On a bench rotary evaporator the condenser overhangs the left end of the cast base. This part carries one extra foot further out on that side, so that the machine stands on a 10 degree slope.

Measure from the outer face of the base's left wall, from its rear face, and up from the bench.

- Foot: 12 mm across and 4 mm high, centred 36 mm outside the wall and 42 mm from the rear.
- Base: its lower edge is 4 mm up. A slot in the left wall, open below, runs from 23 to 93 mm from the rear; its top is 14 mm up.
- Two M6 tapped bosses, 16 mm across, lie 23 mm inside the wall face, 36 and 80 mm from the rear. Their faces are 14 mm up.
- Load: at most 180 N upward on the foot, the whole machine's weight (18 kg x 9.8).
- Only feet may touch the bench.
- Water spills and ethanol wiping.
- 1,000 a year.

The foot has to sit outside the base and still be level with the others. A flat plate does this. The bosses end 14 mm above the bench and the feet are 4 mm high, so a 10 mm plate puts its underside level with the base's edge, and the same foot fits.

It is laser-cut from mild steel and powder coated against spills. A tongue 68 mm wide enters the 70 mm slot with 1 mm to spare on each side. Outside, the plate widens to 100 mm and reaches 7 mm past the foot.

The foot is 59 mm from the screws, so 180 N gives at most 10.6 N m. Across the screws, leaving out the full width of both countersinks, 41 x 10 mm of steel sees about 16 MPa. S235 yields at 235 MPa.

The M6 screws are countersunk from below. A cap head 6 mm high under the plate would hit the bench, which is only 4 mm away.

The part in CadQuery (millimetres):

```python
"""Stabiliser.

x runs to the right, y to the rear and z up. The outer face of the base's left wall is at x = -361,
the base's rear face at y = 202; z = 0 is the plate's underside, 4 mm above the bench.
"""

import cadquery as cq

BASE_LEFT = -361
STABILISER_T, STABILISER_OUT, STABILISER_Y, TONGUE_Y = 10, 48, (102, 202), (110, 178)
STABILISER_SCREWS = [(-338, 122), (-338, 166)]


def stabiliser_plan():
    (front, rear), (near, far), edge = STABILISER_Y, TONGUE_Y, BASE_LEFT - 1
    return cq.Workplane("XY").polyline([
        (edge - STABILISER_OUT, front), (edge, front), (edge, near), (edge + 38, near),
        (edge + 38, far), (edge, far), (edge, rear), (edge - STABILISER_OUT, rear),
    ]).close()


plate = stabiliser_plan().extrude(STABILISER_T)
plate = plate.edges("|Z and >X").fillet(5)
plate = plate.edges("|Z and <X").edges("<Y").fillet(35)
plate = plate.edges("|Z and <X").edges(">Y").fillet(3)

# screws enter from the underside; the YX plane faces down and swaps x and y
plate = (
    plate.copyWorkplane(cq.Workplane("YX"))
    .pushPoints([(y, x) for x, y in STABILISER_SCREWS])
    .cskHole(2 * 3.3, 2 * 6.72, 90)
)

result = plate
```
